Each of two small servo motors in a robot's wrist hangs on a plate like this, which also has to set its belt's tension. From the motor's axis, with x along the wrist and the driven pulley's axis at (135, 19.5): the motor is 38 mm square and weighs 0.64 kg, with a 30 mm pilot 2.5 mm high and four 3.4 mm holes on a 45 mm circle, through a flange 5 mm thick. It hangs through a window that ends at x = 22. Beyond that is an aluminium floor with M3 threads at (33, 8), (33, -8) and (48, 0), free as far as x = 65. The second motor's end passes the plate on one side, at y = 20. On the other side the floor has a rim 7 mm high at y = -18.5, which starts where the window ends, at x = 22.1. The belt pulls 8 degrees off x with about 42 N at peak torque, 12 mm above the floor, and its centres need about 2 mm of adjustment each way. We need 600 a year.

The motor can only be held from one side of its window, so the plate is a short cantilever. Steel gives it stiffness at 3 mm, and it is laser cut from DC01, tapped and zinc plated.

A 30.3 mm hole takes the pilot, which is 2.5 mm high and so stays below the plate's top. The motor's M3 screws come from behind, through its flange, into threads in the plate; no nuts get in the belt's way.

Round the motor the plate is 39 mm wide. Its edge is 19.5 mm from the axis, just short of the second motor. Just before the window's end it narrows to a tongue 28 mm wide that ends at 56 mm.

Three slots, 3.4 mm wide with 4 mm of travel, lie along x. They are long enough for the motor to slide 2 mm each way before the screws are tightened. Their friction then holds the belt's pull.

The corners where it narrows lie at x = 18 and 22 because of the floor's rim. With corners 2 mm further forward, the plate's wide part would meet the rim after 1.4 mm, short of the 2 mm that the motor needs toward the driven pulley. Here it has 3.4 mm, so the slots set the travel.

The model, in CadQuery:

```python
"""Wrist motor plate. Its slots tension the belt."""

import cadquery as cq

CLEARANCE = {3: 3.4, 4: 4.5, 5: 5.5, 6: 6.6, 8: 9, 10: 11}
PLATE_T = 3

WRIST_SERVO = {"pilot": 30, "pcd": 45, "screw": 3}
WRIST_MOTOR_Z = 19.5
MOTOR_PLATE_SLOTS = [(33, 8), (33, -8), (48, 0)]  # from the motor's axis
SLOT_TRAVEL = 4

half = WRIST_MOTOR_Z
# It narrows early enough to clear the floor's rim, which starts at x = 22.1, when the motor slides 2 forward
outline = [(-21, -half), (18, -half), (22, -14), (56, -14), (56, 14), (22, 14), (18, half), (-21, half)]

result = (
    cq.Workplane("XY")
    .polyline(outline)
    .close()
    .extrude(PLATE_T)
    .edges("|Z and (not >X)")
    .fillet(2)
    .edges("|Z and >X")
    .fillet(3)
    .faces(">Z")
    .workplane(origin=(0, 0, 0))
    .hole(WRIST_SERVO["pilot"] + 0.3)
    .polarArray(WRIST_SERVO["pcd"] / 2, 45, 360, 4)
    .hole(WRIST_SERVO["screw"])
    .pushPoints(MOTOR_PLATE_SLOTS)
    .slot2D(SLOT_TRAVEL + CLEARANCE[3], CLEARANCE[3])
    .cutThruAll()
)
```
